The electrical gear of a depalletizer is wired on a bench and then goes into its cabinet as one unit. It needs a back panel.

To be carried, about 10 kg in all:
- Two mounting rails, 560 mm long, with holes 520 mm apart. Devices on them are up to 125 mm high.
- Four inverters, 75 mm wide and 145 mm high, with M5 holes 165 mm apart vertically. They need at least 50 mm of air between them.
- A braking resistor with M5 holes 180 mm apart. It gets hot and should sit away from the rest.

The cabinet:
- 796 × 1,936 mm inside.
- Four M8 fixing points on spacers, 610 mm apart across and 1,570 mm in height, centred 1,185 mm above the floor.
- Cables leave through a side wall, 800 mm above the floor.
- It is painted. Its M6 earth stud is inside on the opposite wall, 420 mm above the floor.

Every device's metal case must be earthed through the panel. Twenty a year.

Earthing comes first, because paint would insulate every device. Galvanised sheet is protected as it comes and conducts at each screw, so the panel is laser cut and used without a coat.

The panel itself can't rely on its fixings for earth: the cabinet's paint can insulate its spacers and screws, and a fault in one device could then make every case live. So it has a 6.6 mm hole for an M6 earthing bolt, 700 mm below the middle and 250 mm from it toward the cabinet's earth stud. The bolt is fitted on the bench, and a wire joins it to the stud once the panel is in the cabinet, before the power is first switched on.

It measures 680 × 1,640 mm. That reaches 35 mm past the fixing points and leaves 58 mm to each side wall for passing it in. At 2.5 mm the sheet is stiff enough for 10 kg on four 9 mm holes, but holds only three threads of M5. So the device holes are 7.1 mm, for rivet nuts.

The rails go 560 and 280 mm above the middle. The inverters stand below them in one row at 140 mm pitch, with 65 mm of air between neighbours. The resistor is 620 mm below the middle, so its heat has over 400 mm to thin out before it reaches them. That free strip also faces the cable exit, 385 mm below the middle, where the bundles turn out.

CAD program (FreeCAD, mm):

```python
"""Gear plate. The origin is the middle of its back, 1,185 above the floor; x points to the wall with the earth stud, y up and z to the devices."""

import FreeCAD as App
import Part
from FreeCAD import Vector

CLEAR = {4: 4.5, 5: 5.5, 6: 6.6, 8: 9, 10: 11, 12: 13.5, 14: 15.5, 16: 17.5}  # ISO 273
RIVET_HOLE = {4: 6.1, 5: 7.1, 6: 9.1}
GEAR_PLATE = (680, 1640, 2.5)
GEAR_BOLTS = (610, 1570)
DIN_Z = (560, 280)
DIN_SCREWS = 520
INVERTER_X = (-210, -70, 70, 210)
INVERTER_Z = -40
INVERTER_SCREWS = 165
RESISTOR_Z, RESISTOR_SCREWS = -620, 180  # takes what the lift gives back when it lowers a layer
GEAR_EARTH = (250, -700)  # an M6 earthing bolt, wired to the cabinet's earth stud


def grid(dx, dy, x=0, y=0):
    """Two or four points, dx and dy apart, about (x, y)."""
    return [(x + u, y + v) for u in sorted({-dx / 2, dx / 2}) for v in sorted({-dy / 2, dy / 2})]


def pierce(plate, d, points):
    """Round holes through the plate."""
    return plate.cut([Part.makeCylinder(d / 2, GEAR_PLATE[2] + 2, Vector(x, y, -1)) for x, y in points])


width, height, thickness = GEAR_PLATE
plate = Part.makeBox(width, height, thickness, Vector(-width / 2, -height / 2, 0))
plate = plate.makeFillet(5, [e for e in plate.Edges if e.BoundBox.ZLength > thickness / 2])
plate = pierce(plate, CLEAR[8], grid(*GEAR_BOLTS))
plate = pierce(plate, CLEAR[6], [GEAR_EARTH])
plate = pierce(plate, RIVET_HOLE[5], [p for z in DIN_Z for p in grid(DIN_SCREWS, 0, 0, z)] + grid(RESISTOR_SCREWS, 0, 0, RESISTOR_Z))
plate = pierce(plate, RIVET_HOLE[5], [p for x in INVERTER_X for p in grid(0, INVERTER_SCREWS, x, INVERTER_Z)])

result = plate
Part.show(result)
```
